Grippers for an 8 kg robot bolt to this part, which turns with the last gearbox and must offer the ISO 9409-1-50-4-M6 face: 63 h8 outside, a 31.5 H7 recess, four M6 on a 50 mm circle and one 6 H7 pin hole on that circle. With the datum on the axis at the gearbox's output face, the tool face lies at 17 mm; the output is 46 mm across, with a centring nose 12 mm in diameter and 3 high, six M4 threads on a 22 mm circle, and a hole for a 4 mm clocking pin at 19 mm radius, opposite the tool's pin hole. Peak torque is 32 N m, grippers are changed often in an oily workshop, and the yearly need is 300.

Changing grippers wears threads and registers, so I choose C45 steel over aluminium, turned from bar. It is all round apart from its holes, and the two bores and the outside can be held true to each other on the lathe.

The standard recess also solves the fixing. I sink it 11 mm, down to a 6 mm floor, and put the six M4 screws there. Their heads end 7 mm below the tool face, and on the 22 mm circle they fit inside the 31.5 mm bore. Each carries 32 / (6 × 0.011) = 485 N at peak torque, which friction under the clamped face can take.

A 12 mm bore in the floor centres the part on the gearbox's nose. The clocking pin is pressed 4 mm into the back, outside the recess, where the metal is 17 mm thick. The M6 threads are 10 mm deep and end inside the metal, so no swarf or coolant gets through them to the gearbox. The tool's pin hole is reamed right through.

The model, in build123d:

```python
"""Tool flange."""

import math
from collections import namedtuple
from build123d import *

HAND_LENGTH = 105
SMALL_DOWEL = (4, 8)
LEAD_IN = 0.4  # chamfer of seats and spigots
PITCH = {3: 0.5, 4: 0.7, 5: 0.8, 6: 1, 8: 1.25, 10: 1.5, 12: 1.75, 16: 1.5, 20: 1.5, 25: 1.5}  # M16 to M25: cable glands, EN 60423
CLEARANCE = {3: 3.4, 4: 4.5, 5: 5.5, 6: 6.6, 8: 9, 10: 11, 12: 13.5, 16: 18}
WRIST_NOSE = 68
X, Y, Z = Vector(1, 0, 0), Vector(0, 1, 0), Vector(0, 0, 1)
SIDE = Plane((0, 0, 0), x_dir=X, z_dir=-Y)  # sketches in x and z


def at(x, y, z, out=Z, across=None):
    """A place whose z points out and whose x points across."""
    return Plane((x, y, z), x_dir=across or (Y if abs(out.X) > 0.5 else X), z_dir=out).location


def polar(radius, degrees):
    return radius * math.cos(math.radians(degrees)), radius * math.sin(math.radians(degrees))


def bolt_circle(face, diameter, count, start=0.0):
    return [face * Pos(*polar(diameter / 2, start + 360 * k / count)) for k in range(count)]


def oblong(x0, x1, y0, y1, radius=0):
    """The corners of a rectangle, for outline."""
    return [(x, y, radius) if radius else (x, y) for x, y in ((x0, y0), (x1, y0), (x1, y1), (x0, y1))]


Holes = namedtuple("Holes", "places d depth kind pitch", defaults=[0])  # each place lies in the mouth, z out of the metal


def tapped(places, d, depth, through=False, pitch=None):
    return Holes(places, d, depth, "tapped through" if through else "tapped", pitch or PITCH[d])


def drilled(places, d, depth):
    return Holes(places, d, depth, "drilled")


def reamed(places, d, depth):
    return Holes(places, d, depth, "reamed")


def dowel_holes(places, dowel, play=0.3):
    """Blind reamed holes that take the free half of a dowel and shut it in."""
    return reamed(places, dowel[0], dowel[1] / 2 + play)


def dowel_seats(places, dowel):
    """The holes into which a dowel is pressed first."""
    return dowel_holes(places, dowel, 0)


Cycloidal = namedtuple("Cycloidal", "spigot spigot_length flange thickness circle count screw nose output face out_circle out_screw")
StrainWave = namedtuple("StrainWave", "spigot spigot_length flange thickness circle count screw output face out_circle out_count out_screw")
J6_UNIT = StrainWave(60, 26, 79, 14, 70, 8, 3, 46, 20, 22, 6, 4)
OVER = Rot(180, 0, 0)


def output_dowel(unit):
    """Where the diamond pin stands that clocks a link on a reducer's output; its x points away from the axis."""
    radius, angle = (19, 180) if unit is J6_UNIT else (unit.out_circle / 2, 60 if isinstance(unit, Cycloidal) else 0)
    return Rot(0, 0, angle) * Pos(radius, 0, unit.face)


FLANGE_D, FLANGE_RECESS, FLANGE_CIRCLE, FLANGE_GRIP, FLANGE_PILOT = 63, 31.5, 50, 6, 12
FLANGE_HEIGHT = HAND_LENGTH - WRIST_NOSE - J6_UNIT.face
TOOL_THREADS = tapped(bolt_circle(at(0, 0, FLANGE_HEIGHT), FLANGE_CIRCLE, 4, 45), 6, 10)
TOOL_PIN = reamed([at(FLANGE_CIRCLE / 2, 0, FLANGE_HEIGHT)], 6, FLANGE_HEIGHT)
FLANGE_HOLES = drilled(bolt_circle(at(0, 0, FLANGE_GRIP), J6_UNIT.out_circle, J6_UNIT.out_count), CLEARANCE[J6_UNIT.out_screw], FLANGE_GRIP)
FLANGE_DOWEL = dowel_seats([Pos(0, 0, -J6_UNIT.face) * output_dowel(J6_UNIT) * OVER], SMALL_DOWEL)


def outline(points, plane=Plane.XY):
    """A face from corners (x, y), or (x, y, radius) where they are rounded."""
    spots, bends = [Vector(p[0], p[1]) for p in points], []
    for k, (spot, point) in enumerate(zip(spots, points)):
        back, on = (spots[k - 1] - spot).normalized(), (spots[(k + 1) % len(spots)] - spot).normalized()
        if len(point) > 2:
            half = math.radians(back.get_angle(on)) / 2
            reach = point[2] / math.tan(half)
            bends.append((spot + back * reach, spot + (back + on).normalized() * (point[2] / math.sin(half) - point[2]), spot + on * reach))
        else:
            bends.append((spot,))
    edges = []
    for bend, following in zip(bends, bends[1:] + bends[:1]):
        if len(bend) > 1:
            edges.append(Edge.make_three_point_arc(*bend))
        if (following[0] - bend[-1]).length > 1e-5:
            edges.append(Edge.make_line(bend[-1], following[0]))
    face = Face(Wire(edges))
    return plane * (face if face.normal_at().Z > 0 else Face(Wire([edge.reversed() for edge in reversed(edges)])))


def spun(profile, place=Location()):
    """A body of revolution about the z of place, from corners (r, z)."""
    return Solid.revolve(outline(profile, SIDE), 360, Axis.Z).moved(place)


def cut(*sets):
    """Cuts sets of holes in the piece that is being built."""
    tools = []
    for holes in sets:
        r, depth = holes.d / 2, holes.depth
        if holes.kind == "tapped":
            core, tip = r - holes.pitch / 2, depth + 2 * holes.pitch
            profile = [(0, 0), (r, 0), (r, -depth), (core, -depth), (core, -tip), (0, -tip - core * math.tan(math.radians(20)))]
        elif holes.kind == "seat":
            profile = [(0, 0), (r + LEAD_IN, 0), (r, -LEAD_IN), (r, -depth), (0, -depth)]
        else:
            profile = oblong(0, r, -depth, 0)
        tool = spun(profile)
        tools += [tool.moved(place) for place in holes.places]
    if tools:
        add(tools, mode=Mode.SUBTRACT)


def chamfered(points, size=LEAD_IN):
    """A profile whose corners marked "c" are chamfered."""
    out = []
    for k, point in enumerate(points):
        here = Vector(*point[:2])
        if point[2:] == ("c",):
            out += [tuple(here + (Vector(*points[n % len(points)][:2]) - here).normalized() * size)[:2] for n in (k - 1, k + 1)]
        else:
            out.append(point)
    return out


def turn(profile):
    """Revolves a profile (r, z) about z in the piece that is being built."""
    revolve(outline(chamfered(profile), SIDE), Axis.Z)


FLANGE_PROFILE = [(FLANGE_PILOT / 2, 0, "c"), (FLANGE_D / 2, 0, "c"), (FLANGE_D / 2, FLANGE_HEIGHT, "c"), (FLANGE_RECESS / 2, FLANGE_HEIGHT, "c"),
                  (FLANGE_RECESS / 2, FLANGE_GRIP), (FLANGE_PILOT / 2, FLANGE_GRIP)]

with BuildPart() as part:
    turn(FLANGE_PROFILE)
    cut(TOOL_THREADS, TOOL_PIN, FLANGE_HOLES, FLANGE_DOWEL)

result = part.part
```
